- Takes charging current from a dock's sprung contact at a front corner of a robotic mower: 37.8 V, 3 A, at every docking.
- One at the left corner and one at the right, 120,000 a year in all.
- Datum: the mower's centre line and the front plane of its nose panel.
- The panel's corner runs from 115 mm out at the front plane to 146 mm out, 33 mm behind it.
- The contact presses from ahead, about 130 mm out, and may slide round the corner.
- A fin on the panel, level with the strip and 4 mm high, runs from 95 to 113 mm out and stands 3 mm ahead of the front plane. It leads the contact onto the strip.
- A level slot 10.2 mm wide and 2.6 mm high, centred 126 mm out, leads back through the panel. Adhesive holds the strip.
- The lead joins 40 mm behind the front plane.
- Rain, grass sap and hosing.

The contact can touch anywhere round the corner, so the strip offers it one continuous edge. It starts 2 mm ahead of the panel's front and bends round the corner with radii of 12 and 6 mm, with nothing between its ends for a sliding contact to catch on. The panel's fin, 1 mm prouder, covers the step at the inner end. The outer end, 36 mm behind the front plane, stands about 3.5 mm off the panel. A contact that slid past it could catch there as the mower backs out, so the dock must stop the mower before that.

A flat blank does all this without bending. Its 2.5 mm thickness is the height of the contact face, and a 10 mm tongue runs back through the slot to the lead. The tongue's 25 mm² carries 3 A at 0.12 A/mm².

Being flat, the strip turns over to serve the other corner, so one die makes both. Brass conducts well and blanks cleanly; tumbling rounds the edges and nickel plating keeps the contact face from tarnishing.

The model, in FreeCAD:

```python
"""Charging strip, as it lies at the left corner.

x runs outward from the mower's centre line and y backward; the panel's front plane is y = -272. z = 0 is the strip's underside.
"""

import math
import FreeCAD as App
import Part
from FreeCAD import Vector

STRIP_T = 2.5
STRIP_TONGUE = (121, 131)


def outline(corners):
    """A closed wire through anticlockwise corners (x, y, radius)."""
    points, bends = [Vector(x, y, 0) for x, y, _ in corners], []
    for k, (here, corner) in enumerate(zip(points, corners)):
        come, go = (here - points[k - 1]).normalize(), (points[(k + 1) % len(points)] - here).normalize()
        turn = math.atan2(come.cross(go).z, come.dot(go))
        out = Vector(come.y + go.y, -come.x - go.x, 0).normalize()
        r = corner[2]
        reach = r * math.tan(abs(turn) / 2)
        bends.append((here - come * reach, here - out * math.copysign(r / math.cos(turn / 2) - r, turn), here + go * reach, r))
    edges = []
    for (a, b, c, r), following in zip(bends, bends[1:] + bends[:1]):
        if r:
            edges.append(Part.Arc(a, b, c).toShape())
        edges.append(Part.LineSegment(c, following[0]).toShape())
    return Part.Wire(edges)


STRIP_PLAN = [(115, -274.5, 1), (130, -268, 12), (149, -245, 6), (149, -236, 1), (146.5, -236, 0), (141, -245.5, 0), (STRIP_TONGUE[1], -256, 0),
              (STRIP_TONGUE[1], -232, 1.5), (STRIP_TONGUE[0], -232, 1.5), (STRIP_TONGUE[0], -266.5, 0), (115, -272, 0)]

strip = Part.Face(outline(STRIP_PLAN)).extrude(Vector(0, 0, STRIP_T))

result = strip
Part.show(result)
```
